This small piece joins the thumb ring of a dental syringe to its plunger rod. Measure from the rod's rear shoulder, z = 0, rearward positive.

- Rod: 5.42 mm across, with an M4 x 0.5 stud 5 mm long. The joint is made and undone by hand for cleaning.
- Thumb ring, stainless steel: a flat seat 6.5 mm wide with a 3.5 mm hole through 1.05 mm of wall. This joint is permanent, and nothing may stand out on the thumb's side.
- Guide cap: at the end of the stroke the piece's front face stops on the cap, round a hole chamfered to 6.1 mm.
- Keep it short, since its length adds to the thumb's reach.
- 50 N push or pull, no yield at 75 N.
- Steam at 136 °C and dry heat at 180 °C.
- Yearly need: 8,000.

The permanent joint has to stand 180 °C, so I silver-braze it. The socket is turned from 303 stainless, which takes the brazing heat, and is polished and chromed together with the ring afterwards.

The tapped hole sets the length. The stud takes 5 mm, the thread runs 1.3 mm past it and the drill another 0.8 mm, plus its point: 7.7 mm in all. The body is 8 mm long.

A 3.4 mm spigot enters the ring's 3.5 mm hole, leaving 0.05 mm all round for the braze. It is 1 mm long, just under the wall's 1.05 mm, so the thumb does not feel it. Its lap alone is 10.7 mm², or 7 MPa at 75 N, and the flat face adds more.

The body is 6.5 mm across, as wide as the seat. It lands on the cap with a ring only 0.2 mm wide, about 4 mm², which gives 19 MPa at 75 N.

The model, in CadQuery:

```python
"""Ring socket. Its front face, on the rod's shoulder, is z = 0; rearward is -z here, the reverse of the brief."""

from math import radians, tan
import cadquery as cq

DRILL_POINT = 140
PITCH = 0.5  # of all threads inside the syringe
TAP_LEAD, TAP_ROOM = 1.3, 0.8  # a tap goes this far past the screw's tip, and the hole this far past the tap
STUD_D = 4
STUD_L = 5
SOCKET_D, SOCKET_L = 6.5, 8
SPIGOT_D = 3.4
SPIGOT_L = 1


def cone(d, angle=DRILL_POINT):
    """Height of a cone of this diameter and included angle."""
    return d / 2 / tan(radians(angle / 2))


def half(*corners):
    """Half section of a round piece, from corners (diameter, z)."""
    return cq.Workplane("XZ").polyline([(d / 2, z) for d, z in corners]).close()


def tapped(d, screw_l, mouth):
    """Corners of a blind tapped hole that runs down from z = mouth."""
    thread = mouth - screw_l - TAP_LEAD
    hole = thread - TAP_ROOM
    return (d, mouth), (d, thread), (d - PITCH, thread), (d - PITCH, hole), (0, hole - cone(d - PITCH))


end = -SOCKET_L - SPIGOT_L
socket = half(
    (0, end), (SPIGOT_D, end), (SPIGOT_D, -SOCKET_L), (SOCKET_D, -SOCKET_L), (SOCKET_D, 0), *tapped(STUD_D, STUD_L, 0)
).revolve(360, (0, 0, 0), (0, 1, 0))

result = socket
```
